Backbone of a powered prosthetic thumb. Zero is the motor's front face; plus is toward the tip, height toward the thumb's back.

On the centre line:
- motor 12 mm across, 0 to 40, with a 6 mm pilot back to -3
- thrust bearing, 8 mm across, 3.5 long, pushing forward with 490 N at -3.4
- bush, M9 x 0.5 at its rear end, from -10.65 to a stop at -7.1
- slide, 9.1 mm across, whose front end travels from -22.8 to -11.2

Off it:
- two 2.5 mm side pins at (-13, -3.5), pulled with 430 N together by a fork 15.6 mm wide inside, with legs 2 mm thick, that narrows behind them to 11.7 mm at -30
- a 3 mm axle at (44, 2.5) for the thumb's tip, 12 mm wide, passing 40 N square to the thumb and 80 N back toward the motor
- a circuit board on two M1.6 screws at -2.8, height 6.3, 7 mm apart
- an M2 screw each side at (-2, -3) for the shells, whose bosses seat on the frame there, 17 mm apart; beside the bosses the shells leave 18.5 mm of width, and 16 mm at the axle
- with the thumb open, the slide's bracket behind, up to -30.4, and a link to the tip, 3 mm wide, under the centre line, up to height -5.8 at -30 and -6.7 from -25 on

1,000 a year.

Slide, bush, bearing and motor must share one axis, so one piece holds them all, and their bores are cut in a single set-up. The rest is thin arms and pads that would waste most of a billet. I cast it in A356 by the lost-wax process.

At the rear is a square tube, 11.2 mm across, bored 9.2 mm for the slide; the wall is 1 mm at its thinnest. The bores then step down to the bush's thread, its stop, the 8.03 mm bearing seat and the motor's pilot. An M2 thread from above takes a set screw that locks the pilot.

Two arms pass the motor with 0.2 mm on each side and carry the axle. They are 1.4 mm thick at the tip and 2.3 mm toward the block, and get deeper that way too. The axle's two loads together put about 40 MPa into them, which is low for this alloy.

The side pins are pressed 3.4 mm deep: 215 / (2.5 x 3.4) = 25 MPa on average. But the fork pulls 1.2 mm outside the frame and tips them, so the mouths of their holes take 215 x (4 x 3.4 + 6 x 1.2) / (2.5 x 3.4²) = 155 MPa. As cast, A356 yields below that; hardened to T6 it yields at about 170 MPa, so the castings must be heat-treated to T6. The frame is 15.2 mm wide there, inside the fork.

The model, in CadQuery:

```python
"""Thumb frame. The origin is on the centre line, 38 mm behind the motor's front face; X runs toward the tip, Z toward the thumb's back."""

import math
import cadquery as cq

PITCH = {1.6: 0.35, 2: 0.4, 2.5: 0.45, 3: 0.5, 5: 0.5, 8.5: 0.5, 9: 0.5}  # ISO 261 and DIN 13: coarse threads, and M5, M8.5 and M9 fine
CAST_R = 0.6
RUN = 0.03
PRESS = 0.02
AXLE_D = 3
THRUST = (3, 8, 3.5)
END_PLAY = 0.15
MOTOR_D = 12
NOSE_D = 6
BOARD_PAD_L = 6
BOARD_SCREW_Y = 3.5
BOARD_SCREW, BOARD_THREAD = (1.6, 2.5), 2.3  # short, as the thrust bearing's seat lies under them
THUMB_BOARD_Z = MOTOR_D / 2 + 0.3
WISHBONE_EYE = (25, -3.5)  # the side pins
END_JOINT = (82, 2.5)
PLUNGER_D = 9.2
THUMB_SEAT_X, THUMB_COLLAR, THUMB_BUSH, MOTOR_LOCK, MOTOR_LOCK_X = 34.6, (7, 0.8), (5, 2.8), (2, 3), 36.3
BUSH_THREAD = (9, 2)
BUSH_STEP_X = 30.9
THUMB_TUBE_X, THUMB_TUBE_W, THUMB_BLOCK, THUMB_BLOCK_Z, THUMB_ARM = 8, 11.2, (21, 38), -6.4, (6.2, 7.6)
ARM_ROOT, ARM_SWELL = 8.5, (29.5, 32.5, 50, 71)  # the arms are thicker toward the block
WISHBONE_PIN = 2.5
THUMB_SHELL_SCREW = (36, -3)


def belt(circles, y=0):
    """The outline, in the XZ plane at y, of a belt laid anticlockwise round circles (x, z, r); a negative radius is a hollow."""
    rings = [(cq.Vector(x, z), r) for x, z, r in circles]
    spans = []
    for (a, ra), (b, rb) in zip(rings, rings[1:] + rings[:1]):
        way = math.atan2((b - a).y, (b - a).x) - math.asin((rb - ra) / (b - a).Length)
        out = cq.Vector(math.sin(way), -math.cos(way))
        spans.append((a + out * ra, b + out * rb))
    outline = cq.Workplane("XZ", origin=(0, y, 0)).moveTo(spans[0][0].x, spans[0][0].y)
    for (_, end), (following, _) in zip(spans, spans[1:] + spans[:1]):
        outline = outline.lineTo(end.x, end.y).tangentArcPoint((following.x, following.y), relative=False)
    return outline.close()


def corners(points, radius=0.3):
    """The circles that round an anticlockwise polygon; a third number is that corner's own radius."""
    circles = []
    for before, here, after in zip(points[-1:] + points, points, points[1:] + points[:1]):
        at, r = cq.Vector(*here[:2]), here[2] if len(here) > 2 else radius
        u, v = (cq.Vector(*before[:2]) - at).normalized(), (cq.Vector(*after[:2]) - at).normalized()
        centre = at + (u + v).normalized() * (r / math.sin(math.acos(u.dot(v)) / 2))
        circles.append((centre.x, centre.y, math.copysign(r, v.cross(u).z)))
    return circles


def mirrored(points):
    """A plan that is symmetric about X, from its half on the -Y side."""
    return points + [(x, -y) for x, y in reversed(points)]


def tap_drill(d, depth, kind):
    """Diameter and depth of the drill that goes ahead of a tap or reamer."""
    if "tap" in kind:
        return round(d - PITCH[d], 2), depth + 1.6 * PITCH[d]
    return round(d - 0.15, 1), depth + 0.6


def drilled(at, along, d, depth, kind):
    """What drill, tap and reamer take out, with the drill's point."""
    core, deep = tap_drill(d, depth, kind)
    steps = [(0, 0), (d / 2, 0), (d / 2, depth), (core / 2, depth), (core / 2, deep), (0, deep + 0.3 * core)]
    tool = cq.Workplane("XZ").polyline(steps).close().revolve(360, (0, 0, 0), (0, 1, 0))
    return tool.val().moved(cq.Location(cq.Plane(at, normal=along)))


def across(point, d, width, kind="ream"):
    """A hole along Y, right through a width."""
    return (point[0], width / 2, point[1]), (0, -1, 0), d, width + 0.5, kind


def board_bores(x, z):
    return [((x, side * BOARD_SCREW_Y, z), (0, 0, -1), BOARD_SCREW[0], BOARD_THREAD, "blind tap") for side in (1, -1)]


THUMB_COLLAR_X = THUMB_SEAT_X - THRUST[2]
THUMB_STOP_X = THUMB_COLLAR_X - THUMB_COLLAR[1] - END_PLAY - THUMB_BUSH[1]
BUSH_CORE = BUSH_THREAD[0] - PITCH[BUSH_THREAD[0]]
THUMB_BOARD_X = THUMB_BLOCK[1] - BOARD_PAD_L / 2 + 0.2
THUMB_FRAME_BORES = [  # at, along, diameter, depth, kind: ream, tap or "blind tap"
    across(END_JOINT, AXLE_D + RUN, 2 * THUMB_ARM[1]), *board_bores(THUMB_BOARD_X, THUMB_BOARD_Z),
    across(WISHBONE_EYE, WISHBONE_PIN - PRESS, 2 * THUMB_ARM[1]),
    *(((THUMB_SHELL_SCREW[0], side * ARM_ROOT, THUMB_SHELL_SCREW[1]), (0, -side, 0), 2, 3.6, "blind tap") for side in (1, -1)),
    ((MOTOR_LOCK_X, 0, THUMB_BOARD_Z), (0, 0, -1), MOTOR_LOCK[0], 4.4, "tap"),
]
BUSH_SEAT = (BUSH_THREAD[0], THUMB_STOP_X + BUSH_THREAD[1] + 1.5 * PITCH[BUSH_THREAD[0]])  # diameter and end of the thread
THUMB_STEPS = [(PLUNGER_D, THUMB_STOP_X), (BUSH_CORE, BUSH_STEP_X), (THRUST[1] + RUN, THUMB_SEAT_X)]  # diameter and end of the slide's guide, and of the seats of bush and bearing
ARM_TOP, PAD_X = 3.6, THUMB_BLOCK[1] - BOARD_PAD_L
THUMB_FRAME_SIDE = [
    *corners([(THUMB_BLOCK[1] + 6, ARM_TOP, 3), (THUMB_BLOCK[1], THUMB_BOARD_Z), (PAD_X, THUMB_BOARD_Z), (PAD_X - 2, THUMB_TUBE_W / 2, 3), (THUMB_TUBE_X, THUMB_TUBE_W / 2), (THUMB_TUBE_X, -THUMB_TUBE_W / 2),
              (THUMB_BLOCK[0] - 2, -THUMB_TUBE_W / 2, 3), (THUMB_BLOCK[0] + 1, THUMB_BLOCK_Z), (THUMB_BLOCK[1] + 2, THUMB_BLOCK_Z), (END_JOINT[0], -1.2), (END_JOINT[0] - 11, ARM_TOP)])[:-2],
    (*END_JOINT, 3.5), (END_JOINT[0] - 11, ARM_TOP + 10, -10),
]
THUMB_FRAME_WAIST = corners([(0, -10), (THUMB_BLOCK[0], -10), (THUMB_BLOCK[0], ARM_TOP), (THUMB_BLOCK[1] + 10, ARM_TOP), (THUMB_BLOCK[1] + 10, 10), (0, 10)], 1)


def thumb_frame_form():
    """Guide tube, bearing block and two arms that run past the motor to the end joint."""
    plan = mirrored([(0, -THUMB_ARM[1]), *zip(ARM_SWELL, (-THUMB_ARM[1], -ARM_ROOT, -ARM_ROOT, -THUMB_ARM[1])), (95, -THUMB_ARM[1])])
    gap = cq.Workplane(origin=(THUMB_BLOCK[1], 0, 0)).box(95 - THUMB_BLOCK[1], 2 * THUMB_ARM[0], 20, centered=(False, True, True))
    waist = belt(THUMB_FRAME_WAIST, -THUMB_TUBE_W / 2).extrude(5).faces(">Y").edges().fillet(CAST_R)
    return (
        belt(THUMB_FRAME_SIDE)
        .extrude(ARM_ROOT + 1, both=True)
        .intersect(cq.Workplane("XY").polyline(plan).close().extrude(10, both=True))
        .cut(gap)
        .cut(waist)
        .cut(waist.mirror("XZ"))
    )


frame = thumb_frame_form()
for d, end in (*THUMB_STEPS, BUSH_SEAT, (NOSE_D + PRESS, THUMB_BLOCK[1] + 1)):
    frame = frame.cut(cq.Workplane("YZ").circle(d / 2).extrude(end))
for bore in THUMB_FRAME_BORES:
    frame = frame.cut(drilled(*bore))

result = frame
```
